A floor-cleaning robot needs its rating data on its underside.

1. The belly, a black ABS moulding, has a recess for it: 62 × 66 mm, corner radius 4.5 mm, 0.4 mm deep. In its floor opens the hollow of a post for the main board, a hole of 7.3 mm diameter; its middle lies 8 mm from the recess's front edge and 11.5 mm from the edge on the robot's left.
2. Nothing may stand out of the recess, since the belly can scrape over door thresholds.
3. The belly runs 11 mm above floors that the robot itself wets, and is wiped with household cleaner. The print must stay legible for the robot's life.
4. It is stuck on by hand at the end of assembly, without a jig.
5. 60,000 a year.

Paper would swell over a wet floor, so I choose printed PET film with adhesive. It takes neither water nor household cleaner. The film is clear and printed on its back, between film and adhesive, so the cloth wipes film and not ink. The letters are white on a black ground, since dark ones on clear film would be lost against the black belly.

The film is 0.2 mm thick, half the recess's depth, so a threshold rubs the belly and not the print. The outline is 61 × 65 mm, which leaves 0.5 mm all round for placing it by hand. Corners of 4 mm radius follow the recess and give no sharp point that could lift. The film also closes the hole in the recess's floor; no text goes there, where nothing backs it. A steel-rule die cuts this outline from printed film.

CAD program (CadQuery, mm):

```python
"""Label, in its place on the robot, whose front is -y and whose left is +x. z = 0 lies 2 mm below the floor that the robot drives on; the label is read from below."""

import cadquery as cq

BELLY = 13
LABEL_X, LABEL_Y = (-2, 59), (-91.5, -26.5)

result = (
    cq.Workplane("XY", origin=(sum(LABEL_X) / 2, sum(LABEL_Y) / 2, BELLY + 0.2))
    .rect(LABEL_X[1] - LABEL_X[0], LABEL_Y[1] - LABEL_Y[0])
    .extrude(0.2)
    .edges("|Z")
    .fillet(4)
)
```
